- Closes a splash-proof wall box, carries its controls and sheds 15 W from a chassis bolted behind it.
- Datum: box centre on the wall plane. Box body 152.4 (x) by 203.2 (y).
- Gasket: glued to the inside face at z 121, outside size 151.9 x 202.7.
- Hinge, left: leaf between x -77.7 and -76.2, up to z 119.5; barrel 6.5 across at x -79.45, z 107.5.
- Clamps, right: at y ±46, pressing down at z 112 with 41 N each; hooks reach in to x 81.7.
- Switch bushing 11.9 mm at (-29.2, -36); potentiometer bushing 9.5 mm at (21.6, -36), with a 37.5 mm dial that needs a fixed mark.
- Either end may hang lowest.
- 1,200 a year, no drawing dies.

Heat has to pass straight through, so the lid is metal: 2 mm DC01, laser-cut and folded. Without a drawing die the corners are mitred, then welded and dressed.

The skirts stand at x ±79.7, so the left one lies flat on the hinge leaf. They end at z 113.5, above the hinge barrel. On the other three sides the sheet turns outward into a 6 mm lip with its top at z 112. On the right this reaches x 85.7, which puts 4 mm of it under the clamps. The left side has no lip, because it would hit the barrel.

At whichever end is on top, the lip stands up and can hold water, so two 3.5 mm holes through each end skirt drain that corner. They lie at a bend, so they are drilled after folding. The controls get 12.5 and 10 mm holes. A 2.7 mm drill point, 25.4 mm from the knob's axis, is the dial's mark.

CAD program (CadQuery, mm):

```python
"""Lid."""

from math import cos, radians
import cadquery as cq

WIDTH, LENGTH, TOP = 152.4, 203.2, 123
PLATE = 2
BEND = 1.5
SEAM = 0.25
LEAF_T = 1.5
LID_X, LID_Y = WIDTH / 2 + LEAF_T + PLATE, LENGTH / 2 + LEAF_T + PLATE
LIP_Z, LIP, LIP_INSET, LIP_TAPER = 112, 6, 14.5, 6
SKIRT_Z = LIP_Z + BEND
EDGE_R = PLATE + BEND
SIDE_SKIRT = LID_Y - PLATE - SEAM  # half its length, between the end skirts
KNEE = [i / 4 for i in range(5)]  # stations round a quarter bend
CORNER_MITRE = [LID_X - EDGE_R * (1 - cos(radians(90 * turned))) for turned in KNEE]  # half the end bend's length at each
DRAIN_D, DRAIN_PITCH, DRAIN_Z = 3.5, 42, 113.8
TOGGLE_X, CONTROL_Y, CONTROL_PITCH = -29.2, -36, 50.8
KNOB_X = TOGGLE_X + CONTROL_PITCH
TOGGLE_HOLE = 12.5
POT_HOLE = 10
INDEX_R, INDEX_D = 25.4, 2.7
POINT = 0.3
CONTROL_HOLES = [(TOGGLE_X, CONTROL_Y, TOGGLE_HOLE), (KNOB_X, CONTROL_Y, POT_HOLE)]


def rounded_block(half, top, radius):
    """A block from the skirt's foot up, with its long top edges rounded."""
    return (
        cq.Workplane("XY", origin=(0, 0, SKIRT_Z))
        .box(2 * half, 2 * (LID_Y - EDGE_R), top - SKIRT_Z, centered=(True, True, False))
        .edges("|Y and >Z")
        .fillet(radius)
    )


def knee(x, z, side, lengths):
    """A quarter bend of the lid about (x, z), whose length changes as it turns."""
    sections = [
        cq.Workplane("XY", origin=(x, 0, z))
        .transformed(rotate=(0, -90 * turned, 0))
        .center(side * (BEND + PLATE / 2), 0)
        .rect(PLATE, length)
        .val()
        for turned, length in zip(KNEE, lengths)
    ]
    return cq.Workplane(obj=cq.Solid.makeLoft(sections))


def lip(edge, half):
    """The lip under a skirt; it ends in slants, short of the corners."""
    root, neck = 2 * (half - LIP_INSET), 2 * (half - LIP_INSET - LIP_TAPER / 2)
    bend = knee(edge + BEND, SKIRT_Z, -1, [root - LIP_TAPER * turned for turned in KNEE])
    flat = (
        cq.Workplane("XY", origin=(0, 0, LIP_Z))
        .polyline([
            (edge + BEND, -neck / 2),
            (edge + LIP, -(neck - LIP_TAPER) / 2),
            (edge + LIP, (neck - LIP_TAPER) / 2),
            (edge + BEND, neck / 2),
        ])
        .close()
        .extrude(-PLATE)
    )
    return bend.union(flat)


side_lip, end_lip = lip(LID_X, LID_Y), lip(LID_Y, LID_X)
end_bend = knee(LID_Y - EDGE_R, TOP - EDGE_R, 1, [2 * half for half in CORNER_MITRE])  # it runs on over the corners

end_skirts = (
    cq.Workplane("XY", origin=(0, 0, SKIRT_Z))
    .rarray(1, 2 * LID_Y - PLATE, 1, 2)
    .rect(2 * LID_X, PLATE)
    .extrude(TOP - EDGE_R - SKIRT_Z)
)
side_skirts = (
    cq.Workplane("XY", origin=(0, 0, SKIRT_Z))
    .rarray(2 * LID_X - PLATE, 1, 2, 1)
    .rect(PLATE, 2 * SIDE_SKIRT)
    .extrude(TOP - EDGE_R - SKIRT_Z)
)

part = (
    rounded_block(LID_X, TOP, EDGE_R)
    .cut(rounded_block(LID_X - PLATE, TOP - PLATE, BEND))
    .union(side_skirts)
    .union(end_skirts)
    .union(side_lip)
)
for angle in (90, 270):
    for piece in (end_bend, end_lip):
        part = part.union(piece.rotate((0, 0, 0), (0, 0, 1), angle))

drains = (
    cq.Workplane("XZ", origin=(0, 0, DRAIN_Z))
    .rarray(DRAIN_PITCH, 1, 2, 1)
    .circle(DRAIN_D / 2)
    .extrude(LID_Y + LIP, both=True)
)
part = part.cut(drains)

for x, y, d in CONTROL_HOLES:
    part = part.cut(cq.Workplane("XY", origin=(x, y, TOP)).circle(d / 2).extrude(-2 * PLATE))

# the dial is read against this drill point
index = cq.Solid.makeCone(
    0, INDEX_D / 2, POINT * INDEX_D, pnt=cq.Vector(KNOB_X, CONTROL_Y + INDEX_R, TOP - POINT * INDEX_D)
)
part = part.cut(cq.Workplane(obj=index))

result = part
```
